In each robot finger a small link makes the fingertip bend together with the middle joint. Look at the straight finger from the side, with the middle joint as datum. The first pin stands 4 mm toward the back of the hand and 4 mm toward the tip. The tip joint is 28 mm further out; its pin stands 4 mm toward the palm and 4 mm beyond that joint. Both pins are 2.5 mm hardened dowels, and the link must turn freely on them through 90° of bending. It lies in a gap 1.7 mm wide between the finger's moving pieces. The joints' own pins, also 2.5 mm, cross that gap, and the link must pass them. The fingertip can be pushed with 22 N, 21 mm beyond its joint, in either direction. The hand works indoors under a cloth glove, with little chance of oiling. Eight are needed a year.

The pins are 8 mm apart across the finger and 28 mm along it, so the eyes stand √(28² + 8²) = 29.1 mm apart.

With the finger straight, the line between the pins passes only 2.75 mm from the tip joint, which is the worst position. There 22 N × 21 mm becomes 168 N in the link. A bar of 2.2 × 1.2 mm carries that at 64 MPa. In compression it would buckle at about 700 N. The bar is narrower than its eyes so that it passes the tip joint's pin: 2.75 − 1.25 − 1.1 leaves 0.4 mm. At full bend it passes the middle joint's pin just as closely.

The thickness of 1.2 mm leaves half a millimetre of side play in the gap. Stainless spring steel is strong at that thickness and doesn't rust under a glove that is seldom opened.

The piece is flat, so a laser cuts the outline from sheet. A laser-cut hole is too rough for a bearing, so both eyes are reamed, to 2.53 mm for free running on the dowels. They are 5 mm across, which leaves 1.2 mm of metal round each pin.

The model, in CadQuery:

```python
"""Short finger rod. The origin is the first pin's axis, not the middle joint; x runs to the second pin, z through the thickness."""

import math
import cadquery as cq

RUN = 0.03
MIDDLE = 28
CRANK = 4
ROD = 1.2
PIN = 2.5  # of the fingers' joints, rods and cranks


def rod_length(segment):
    return math.hypot(segment, 2 * CRANK)


segment = MIDDLE

length = rod_length(segment)
pins = [(0, 0), (length, 0)]

result = (
    cq.Workplane("XY")
    .moveTo(length / 2, 0)
    .rect(length, 2.2)
    .extrude(ROD)
    .pushPoints(pins)
    .circle(PIN)
    .extrude(ROD)
    .faces(">Z")
    .workplane(origin=(0, 0, 0))
    .pushPoints(pins)
    .hole(PIN + RUN)
)
```
